In a drone's rotor motor two ball bearings share an 8 mm shaft. A sleeve has to keep their inner rings apart while a screw clamps the stack.

- Bearings: 8 × 16 × 5 mm, sealed on both sides.
- The facing sides of the inner rings are 9 mm apart.
- Inner rings are 10.6 mm in outside diameter; the seals begin there and don't turn.
- An M3 screw clamps rings and sleeve with up to 2 kN.
- The sleeve turns with the shaft, at up to 5,500 rpm.
- It must not tilt the rings, and must slide on by hand.
- Four per aircraft, 600 a year.

What matters here is two square, parallel ends, so I turn it from 6061 bar and face it to its 9 mm length.

The outside is 10.4 mm, which is 0.1 mm inside the edge of the inner ring all round, so it can't rub on a seal. The bore is 8.1 mm: it slides over the shaft freely and leaves the bearings alone to locate on it. Between them lies 33 mm² of metal. The full 2 kN gives 60 MPa, well below what the alloy bears.

The end edges have no chamfers, so the narrow ring faces keep their full width. Tumbling takes off the burrs. It gets no coating, which would only add to the length.

The part in CadQuery (millimetres):

```python
"""Bearing spacer."""

import cadquery as cq

BEARING_BORE = 8
BEARING_GAP = 9
SHAFT_COLLAR_D = 10.4
SPACER_BORE = BEARING_BORE + 0.1

result = (
    cq.Workplane("XY")
    .circle(SHAFT_COLLAR_D / 2)
    .circle(SPACER_BORE / 2)
    .extrude(BEARING_GAP)
)
```
